- Closes the service opening in the back of a robot's column and lets warm air out.
- The opening is 220 mm wide and 540 mm high, in flat sheet 2 mm thick. Measured from its centre, the sheet stays flat for 149 mm to each side.
- M4 nuts sit in the sheet at ±119 mm across, at heights of -260, 0 and +260 mm.
- Behind it: 48 V switchgear and drives, the nearest 19 mm in from the sheet's outer face. One controller gives off 20 W steadily; the drives add their losses.
- Fingers must not reach the equipment.
- Nothing may stand out more than 8 mm from the sheet, where the bumper's line lies.
- People brush past it. Indoor use, 100 a year.

A flat cover laid over the opening needs no hinge, no bend and no close fit. It is 2 mm 5052-H32 sheet, laser-cut to 252 × 572 mm, so it overlaps the opening by 16 mm all round. The six 4.5 mm screw holes lie in that overlap, 7 mm from the cover's edge.

Air enters low and leaves high. Two fields of ten slots each sit 170 mm below and above the middle. A slot is 70 × 5 mm, so the twenty together open about 69 cm². At 5 mm wide they stop a finger short of equipment 19 mm behind.

With button-head screws the whole stands out a little over 4 mm. The outer edges, those of the slots too, are chamfered 0.3 mm on the router, because hands and sleeves meet them; then the plate is powder-coated.

The model, in CadQuery:

```python
"""Hatch."""

import cadquery as cq

CLEAR = {2: 2.4, 2.5: 2.9, 3: 3.4, 4: 4.5, 5: 5.5, 6: 6.6, 8: 9, 10: 11}
EDGE_BREAK = 0.3  # on the cut edges of the skin that a hand meets
HOOD_T = 2
HATCH, HATCH_Z, HATCH_LAP = (220, 540), 640, 16
HATCH_SCREWS = [(y, HATCH_Z + z) for y in (-119, 119) for z in (-260, 0, 260)]


def make_hatch():
    """The column's service door with its vents. Drawn flat, with its outer face on top; y is the height above the floor, so the opening's centre lies at y = 640."""
    hatch = (
        cq.Workplane("XY", origin=(0, HATCH_Z, 0))
        .rect(HATCH[0] + 2 * HATCH_LAP, HATCH[1] + 2 * HATCH_LAP)
        .extrude(HOOD_T)
        .edges("|Z")
        .fillet(12)
    )
    for z in (-170, 170):
        vents = (
            cq.Workplane("XY", origin=(0, HATCH_Z + z, 0))
            .rarray(90, 14, 2, 5)
            .slot2D(70, 5)
            .extrude(HOOD_T)
        )
        hatch = hatch.cut(vents)
    # The outline and the vents are broken; round holes lie under screws, plugs and fittings.
    hatch = hatch.faces(">Z").edges().chamfer(EDGE_BREAK)
    screws = cq.Workplane("XY").pushPoints(HATCH_SCREWS).circle(CLEAR[4] / 2).extrude(HOOD_T)
    return hatch.cut(screws)


result = make_hatch()
```
